A slim ball screw slide has no room for stops beside its screw, so a cushion must sit round it at each end of the travel. One design should serve both ends.

All diameters are about the screw's axis:
- The screw is 12 mm in diameter and turns at up to 3,000 rpm.
- End 1: a seat 19.5 in diameter and 6 deep, in the moving slider. It meets a flat steel ring with a 17 mm hole, which the slider's face would strike.
- End 2: a seat 19.5 in diameter and 3 deep, in the fixed end piece. It meets the nut's flat flange. Screw heads 3 high, outside a 23.5 circle, would strike the end piece.
- At both ends the cushion must work for 3 mm before metal meets.
- Worst overrun: 15.6 kg at 500 mm/s, with the screw, its coupling and the rotor of a 100 W servo turning at 3,000 rpm. These three have a moment of inertia of about 1 × 10⁻⁵ kg m² together.

Grease is present. 800 a year.

Both ends lead to the same length. In the slider, 6 mm of seat plus 3 mm of travel makes 9. In the end piece, 3 mm of seat, 3 mm for the screw heads and 3 mm of travel also makes 9. So a plain ring serves both, cut from polyurethane tube, which stands grease.

The outside is 20 mm, 0.5 tight in the seats, and that holds it without glue. It also passes inside the screw heads. The 16 mm bore closes to about 15.4 in the seats, which keeps it 1.7 mm off the turning screw, and still leaves a face that bears on the ring with the 17 mm hole.

Squeezed by 3 mm, it displaces 113 mm² × 3 = 340 mm³. The gap round the screw holds about 430 mm³ over the remaining 6 mm.

In the full overrun the sliding mass carries 15.6 × 0.5² / 2 = 1.95 J. The turning parts, at 314 rad/s, add 1 × 10⁻⁵ × 314² / 2 = 0.5 J. That makes about 2.45 J, which is more than it can take. I estimate that it takes about 1 J, and so stops about 500 × √(1 / 2.45) = 320 mm/s; this is to be tested, and above it the drive's limits must act.

The part in build123d (millimetres):

```python
"""E buffer."""

from build123d import *

BUFFER = (20, 16, 9)


def profile(points, plane=Plane.YZ):
    """A sketch through corners (u, v) or (u, v, radius)."""
    with BuildSketch(plane) as sketch:
        Polygon(*[p[:2] for p in points], align=None)
        for u, v, *radius in points:
            if radius:
                fillet(sketch.vertices().sort_by_distance((u, v, 0))[0], radius[0])
    return sketch.sketch


def turned(points):
    """A body of revolution about z through (radius, z)."""
    revolve(profile(points, Plane.XZ), Axis.Z)


outside, inside, length = BUFFER
with BuildPart() as ring:
    turned([(inside / 2, 0), (outside / 2, 0), (outside / 2, length), (inside / 2, length)])

result = ring.part
```
